A toy car's axles need something to stop them sliding sideways: three places per car, 150,000 pieces a year.

The axle is a plain nickel-plated rod, 1.99 to 2.02 mm across, with chamfered ends. It turns in a 2.15 mm hole in a steel support. Taking the support's outer face as zero, the wheel's hub, 5.2 mm across, begins 4.85 mm further out. The piece works between the two and turns with the axle, 0.25 mm from the support when the axle is centred.

A pupil fits it by hand and sets that gap with a card, so it must stay wherever it is left. A kick against a wheel pushes it at the support with 30 N. If it ever gives way, the car should still run. The motor is weak, so rubbing must cost little.

HDPE stretches over the rod without cracking and rubs lightly on steel. The piece is a moulded ring, 5.0 mm across and 2.5 mm long. That covers the support's hole well and leaves 2.1 mm of bare axle behind it.

The bore is 1.92 mm, +0.03/-0.035, which makes it 0.04 to 0.135 mm tight on the rod. I estimate a grip of 27 to 56 N when new, and about half once the plastic has relaxed. So the loosest new ring and, by this estimate, any old one can slip under a 30 N kick. They then stop against the wheel's hub, and the pupil pushes them back.

A ring that filled the whole gap could not slip, but the builder could not set its play. Chamfers of 0.3 mm at both ends of the bore let it start on the rod either way round.

CAD program (OpenSCAD, mm):

```openscad
// Collar: z = 0 is its end next to the support, 0.25 mm out from the support's outer face when the axle is centred; +z looks to the wheel.

$fn = 96;

DRAFT = 1.0;  // on the mouldings
LEAD_IN = 0.3;
AXLE_D = 2.0;
COLLAR_BORE = AXLE_D - 0.08;  // a harder knock than it holds slides it, as far as the wheel's hub
COLLAR_D = 5.0;
COLLAR_L = 2.5;

module collar() {
    bore_r = COLLAR_BORE / 2;
    rotate_extrude()
        polygon([
            [bore_r + LEAD_IN, 0],
            [COLLAR_D / 2, 0],
            [COLLAR_D / 2 - COLLAR_L * tan(DRAFT), COLLAR_L],
            [bore_r + LEAD_IN, COLLAR_L],
            [bore_r, COLLAR_L - LEAD_IN],
            [bore_r, LEAD_IN]
        ]);
}

collar();
```
